A small servo is closed from below by this part, which takes the heads of its case screws. Datum: middle of the finished underside, z up, mm.

Requirements:
- Meet the housing above at z 5.6, outside 40.3 x 20.2. That housing has a wall 0.8 thick round a rebate 0.8 high.
- Seat four screw heads, 3.5 across and 1.15 high, at (±18, ±7.9), and let their 2.0 mm shanks through. None may stand below z 0.
- Steady a 17 mm motor at x −8.95. Its back is at z 1.7, and a 1 mm foam pad goes beneath.
- Support a circuit board 17.1 wide by its long edges, underside z 5.0, between x −2.9 and 17.4.
- Let a lead out at the +x end, centre z 4.3, in a rubber grommet whose free neck is 5.9 x 2.9.
- Stand splashes and −15 to 70 °C.
- 30,000 a year.

Ribs, ledges, lips and a notch in one shallow tray suit moulding. PA6-GF30 keeps the corners stiff under the screw heads.

The corners are relieved 1.2 mm, so the 1.15 mm heads end 0.05 mm inside the underside. The floor steps up over these reliefs and stays 1.0 mm thick elsewhere. That leaves 0.7 mm under the motor, which squeezes the 1 mm foam pad by 0.3 mm and stops rattle. Four ribs reach up beside the can with 0.1 mm play.

Four ledges end at z 5.0 under the board's edges. Straight lips, 0.7 mm high, enter the 0.8 mm rebate, so the outer faces of the seam close first.

The grommet's notch is 5.6 mm wide at its foot and 2.6 mm high to the seam. It is 0.3 mm smaller than the rubber and widens upward, so the grommet drops in and is squeezed when the case closes. The mould steps down through it and needs no slide.

The part in build123d (millimetres):

```python
"""Bottom cover."""

import math
from collections import namedtuple
from build123d import *

case_l, case_w, corner_r = 40.1, 20.0, 0.8  # at the upper seam
lower_seam, upper_seam = 5.6, 14.9
draft_angle, cover_draft, shut_draft = 0.6, 1.5, 3.0
wall = 1.4
floor = 1.0
inner_r = 0.3
lip_h = 0.8
lap_w = 0.8
lip_play = 0.05
screw_x, screw_y, screw_boss_r = 18.0, 7.9, 2.1
screw_clear_d = 2.2
relief_h, relief_r, foot_r = 1.2, 2.7, 0.9
Gear = namedtuple("Gear", "module teeth shift topping")
long_tips = -0.05
motor_pinion, wheel_1 = Gear(0.3, 8, 0.55, 0.15), Gear(0.3, 51, -0.55, long_tips)
pinion_3, output_wheel = Gear(0.5, 17, 0.6, 0), Gear(0.5, 29, -0.6, 0.1)


def centres(a, b):
    return a.module * (a.teeth + b.teeth) / 2


output_x = 11.4
centre_x = output_x - centres(pinion_3, output_wheel)  # the pin of gears 1 and 3
motor_x = centre_x - centres(motor_pinion, wheel_1)
motor_d = 17.0
cradle_x = 5.3
cradle_play = 0.1
inner_rib = 0.9
board_z = 5.0
ledge_xs = (6.0, 14.0)
ledge_y = 7.7
lead_z = 4.3
neck_w = 5.6
slope = math.tan(math.radians(draft_angle))
seam_l, seam_w = (size + 2 * slope * (upper_seam - lower_seam) for size in (case_l, case_w))
neck_h = 2 * (lower_seam - lead_z)
screw_places = [(sx * screw_x, sy * screw_y) for sx in (-1, 1) for sy in (-1, 1)]


def above(z):
    return Plane.XY.offset(z)


def below(z):
    return Plane((0, 0, z), x_dir=(1, 0, 0), z_dir=(0, 0, -1))


def extrude_drafted(builder, amount, taper=draft_angle, mode=Mode.ADD):
    """Extrudes the builder's last sketch and drafts the sides about its plane."""
    plane = builder.pending_face_planes[0]
    prisms = extrude(amount=amount, mode=Mode.PRIVATE).solids()
    add([p.draft([f for f in p.faces() if abs(f.normal_at().dot(plane.z_dir)) < 0.01], plane, taper) for p in prisms], mode=mode)


def corner_patches(radius):
    """Four patches, each rounded about a case screw and running out past its corner."""
    reach = 4 * radius
    with BuildSketch() as patches:
        with GridLocations(2 * (screw_x - radius) + reach, 2 * (screw_y - radius) + reach, 2, 2):
            RectangleRounded(reach, reach, radius)
    return patches.sketch


def room_plan(length, width, boss_r=screw_boss_r):
    """The inside of a case part, between its walls and screw bosses."""
    with BuildSketch() as plan:
        Rectangle(length, width)
        add(corner_patches(boss_r), mode=Mode.SUBTRACT)
        fillet([v for v in plan.vertices() if abs(v.X) > length / 2 - 0.01 or abs(v.Y) > width / 2 - 0.01], 0.5)
    return plan.sketch


def lip_plan(length, width, thickness, gap=0.0):
    """Four straight lips inside length x width, which stop short of the screw bosses."""
    with BuildSketch() as plan:
        with GridLocations(0, width - thickness, 1, 2):
            Rectangle(2 * (screw_x - screw_boss_r - 0.6 - gap), thickness)
        with GridLocations(length - thickness, 0, 2, 1):
            Rectangle(thickness, 2 * (screw_y - screw_boss_r - 0.6 - gap))
    return plan.sketch


def cradle_plan():
    """Four ribs from the side walls to the motor's can."""
    with BuildSketch() as ribs:
        with Locations((motor_x - cradle_x, 0), (motor_x + cradle_x, 0)):
            Rectangle(inner_rib + 0.1, case_w - wall)
        with Locations((motor_x, 0)):
            Circle(motor_d / 2 + cradle_play, mode=Mode.SUBTRACT)
    return ribs.sketch


def ledge_plan():
    """Four ribs that hold the board by its long edges."""
    reach = (case_w - wall) / 2 - ledge_y
    with BuildSketch() as ribs:
        with Locations([(x, side * (ledge_y + reach / 2)) for x in ledge_xs for side in (-1, 1)]):
            Rectangle(inner_rib + 0.1, reach)
    return ribs.sketch


def notch_profile():
    """The grommet's notch in the cover's end wall, seen along X."""
    with BuildSketch() as notch:
        with Locations((0, lower_seam - neck_h)):
            Trapezoid(neck_w, neck_h + lip_h, 90 + shut_draft, align=(Align.CENTER, Align.MIN))
    return notch.sketch


with BuildPart() as room:
    with BuildSketch(below(lower_seam)):
        add(room_plan(seam_l - 2 * wall, seam_w - 2 * wall))
    extrude_drafted(room, lower_seam - floor, cover_draft)
    fillet(room.faces().sort_by(Axis.Z)[0].edges(), inner_r)
    with BuildSketch(above(floor)):
        add(corner_patches(relief_r + floor))
        with Locations((motor_x, 0)):
            Circle(motor_d / 2, mode=Mode.SUBTRACT)
    extrude_drafted(room, relief_h, cover_draft, mode=Mode.SUBTRACT)

with BuildPart() as cover:
    with BuildSketch(below(lower_seam)):
        RectangleRounded(seam_l, seam_w, corner_r + 0.1)
    extrude_drafted(cover, lower_seam, cover_draft)
    fillet(cover.faces().sort_by(Axis.Z)[0].edges().filter_by(GeomType.LINE), foot_r - 0.2)
    with BuildSketch():
        add(corner_patches(relief_r))
    extrude_drafted(cover, relief_h, cover_draft, mode=Mode.SUBTRACT)
    # Room, lip, motor cradle, board ledges, grommet notch and screw holes
    add(room.part, mode=Mode.SUBTRACT)
    with BuildSketch(above(lower_seam)):
        add(lip_plan(seam_l - 2 * (lap_w + lip_play), seam_w - 2 * (lap_w + lip_play), wall - lap_w - lip_play, lip_play))
    extrude_drafted(cover, lip_h - 0.1, cover_draft)
    with BuildSketch(above(floor)):
        add(cradle_plan())
    extrude_drafted(cover, lower_seam - floor)
    with BuildSketch(above(floor)):
        add(ledge_plan())
    extrude_drafted(cover, board_z - floor)
    with BuildSketch(Plane.YZ.offset(seam_l / 2 - wall - 0.3)):
        add(notch_profile())
    extrude(amount=2 * wall, mode=Mode.SUBTRACT)
    with BuildSketch(below(lower_seam)):
        with Locations(screw_places):
            Circle(screw_clear_d / 2 + slope * (lower_seam - relief_h))
    extrude_drafted(cover, lower_seam - relief_h, mode=Mode.SUBTRACT)

result = cover.part
```
